We need the wall that carries the rack drive on a router's moving head. Datum: the pinion's axis; u runs along the beam, to the left as you look at the face where the drive sits, v down toward the rack.

Two side plates face each other at u = -120 and u = 200. Each has M6 clearance holes at v = -60, 0 and 55, on a line 10 mm behind the face where the drive sits.

The drive hangs on three shoulder screws with M8 threads at (-88, 20), (78, 54) and (-74, -42), each over a hardened washer 24 mm across and 2 mm thick. It swings up to 3° about the first. Its 84 mm bearing flange reaches through the wall. A spring block bolts on with M6 at (45, -68) and (71, -68).

The pinion works 78 mm behind the drive's face, with up to 900 N along u and 328 N upward. The beam's top is at v = 80 and must not be touched. 100 a year.

The drive slides on this wall as it swings, so its three seats must lie in one plane. I mill the wall from 6061 plate, with the seats faced in one set-up, and anodise it.

It fills the gap between the side plates, 320 mm, and is 152 mm high, which leaves 8 mm above the beam. The 20 mm thickness leaves room for M6 threads, 15 mm deep, in the middle of each end. It also resists the pinion's overhang: 900 N x 78 mm = 70 N m.

The window is 98 mm across. Pivot and pinion are 90 mm apart, so 3° moves the flange 4.7 mm. The gap is 7 mm all round, and 2.3 mm remains.

Round each M8 thread a 25 mm spot face, 2 mm deep, takes the hardened washer flush, so the drive's thrust washers run on steel and not on soft aluminium.

The model, in build123d:

```python
"""Bulkhead."""

from typing import NamedTuple
from build123d import *

PX = (1, 0, 0)
NX = (-1, 0, 0)
NZ = (0, 0, -1)
PITCH = {3: 0.5, 4: 0.7, 5: 0.8, 6: 1, 8: 1.25, 10: 1.5, 12: 1.75, 20: 2.5}  # ISO 261
SEAT_WASHER_8 = (8.4, 24, 2)
LEAD_IN = 0.5
MODULE = 2
PINION_TEETH = 20
PINION_R = MODULE * PINION_TEETH / 2
BEAM_H = 400
DRIVE_FACE = 20
Y_RACK_AT = (60, 380, 460)
PINION_OFFSET = 40
PIVOT = (-88, 20)
GUIDES = ((78, 54), (-74, -42))
WINDOW_D = 98
SPRING_X = 58
SPRING_TOP = 18
SPRING_FITTED = 52
SPRING_SEAT = (42, 16)
GUIDE_COLLAR = 6
JACK_TRAVEL = 20
CARRIAGE_W = 350
CHEEK_T = 15
CHEEK_H = (8, 160)
CHEEK_SCREWS = (25, 80, 140)


class Holes(NamedTuple):
    """Like holes that start at points and run along way. sink is a counterbore's diameter and depth."""

    kind: str
    d: float
    points: list
    way: tuple
    depth: float
    blind: bool = False
    sink: tuple = (0, 0)
    pitch: float = 0

    @property
    def drilled(self):
        """The depth of a blind thread's core hole."""
        return self.depth + 3 * self.pitch

    @property
    def from_behind(self):
        return self._replace(points=[tuple(Vector(p) + Vector(self.way) * self.depth) for p in self.points], way=tuple(-c for c in self.way))


def tapped(size, points, way, depth, blind=False, pitch=None):
    return Holes("tapped", size, points, way, depth, blind, pitch=pitch or PITCH[size])


def grid(xs, ys, z=0):
    return [(x, y, z) for x in xs for y in ys]


def pair(half, middle=0):
    return (middle - half, middle + half)


def level(points, z):
    return [(p[0], p[1], z) for p in points]


STANDING = (Align.CENTER, Align.CENTER, Align.MIN)


def drill(table):
    """Cuts a table of holes into the part being built."""
    for holes in table.values():
        with Locations(*[Plane(p, z_dir=holes.way) for p in holes.points]):
            Cylinder(holes.d / 2, holes.depth, align=STANDING, mode=Mode.SUBTRACT)
            if holes.sink[1]:
                Cylinder(holes.sink[0] / 2, holes.sink[1], align=STANDING, mode=Mode.SUBTRACT)
            if holes.blind and holes.pitch:
                Cylinder((holes.d - holes.pitch) / 2, holes.drilled, align=STANDING, mode=Mode.SUBTRACT)
            if holes.kind in ("bored", "reamed"):
                Cone(holes.d / 2 + LEAD_IN, holes.d / 2, LEAD_IN, align=STANDING, mode=Mode.SUBTRACT)


def outline(corners, plane=Plane.XY):
    """A sketch through corners (x, y) or (x, y, radius)."""
    if sum(a[0] * b[1] - a[1] * b[0] for a, b in zip(corners, [*corners[1:], corners[0]])) < 0:
        corners = corners[::-1]
    with BuildSketch(plane) as sketch:
        Polygon(*[c[:2] for c in corners], align=None)
        for x, y, radius in (c for c in corners if len(c) > 2):
            fillet(sketch.vertices().sort_by_distance((x, y, 0))[0], radius)
    return sketch.sketch


def oblong(xs, ys, *radius):
    return [(xs[0], ys[0], *radius), (xs[1], ys[0], *radius), (xs[1], ys[1], *radius), (xs[0], ys[1], *radius)]


GUIDE_Y = SPRING_TOP - SPRING_FITTED - GUIDE_COLLAR
SPRING_SEAT_Y = GUIDE_Y - JACK_TRAVEL - SPRING_SEAT[1] / 2
SEAT_SCREWS = grid(pair(13, SPRING_X), [SPRING_SEAT_Y])
DRIVE_SEAT_HOLES = {
    "window": Holes("cut", WINDOW_D, [(0, 0, DRIVE_FACE)], NZ, DRIVE_FACE),
    "shoulder screws": tapped(8, level([PIVOT, *GUIDES], DRIVE_FACE), NZ, DRIVE_FACE)._replace(sink=(SEAT_WASHER_8[1] + 1, SEAT_WASHER_8[2])),  # spot-faced in one plane
    "spring seat": tapped(6, level(SEAT_SCREWS, DRIVE_FACE), NZ, DRIVE_FACE),
}
Y_PINION_H = Y_RACK_AT[2] + PINION_R
BULKHEAD_ENDS = pair(CARRIAGE_W / 2 - CHEEK_T, PINION_OFFSET)
BULKHEAD_SCREW_Y = [Y_PINION_H - BEAM_H - h for h in CHEEK_SCREWS]
BULKHEAD_HOLES = {
    **DRIVE_SEAT_HOLES,
    "near cheek": tapped(6, grid(BULKHEAD_ENDS[:1], BULKHEAD_SCREW_Y, DRIVE_FACE / 2), PX, 15, blind=True),
    "far cheek": tapped(6, grid(BULKHEAD_ENDS[1:], BULKHEAD_SCREW_Y, DRIVE_FACE / 2), NX, 15, blind=True),
}

with BuildPart() as plate:
    extrude(outline(oblong(BULKHEAD_ENDS, [Y_PINION_H - BEAM_H - h for h in CHEEK_H[::-1]], 2)), amount=DRIVE_FACE)
    drill(BULKHEAD_HOLES)

result = plate.part
```
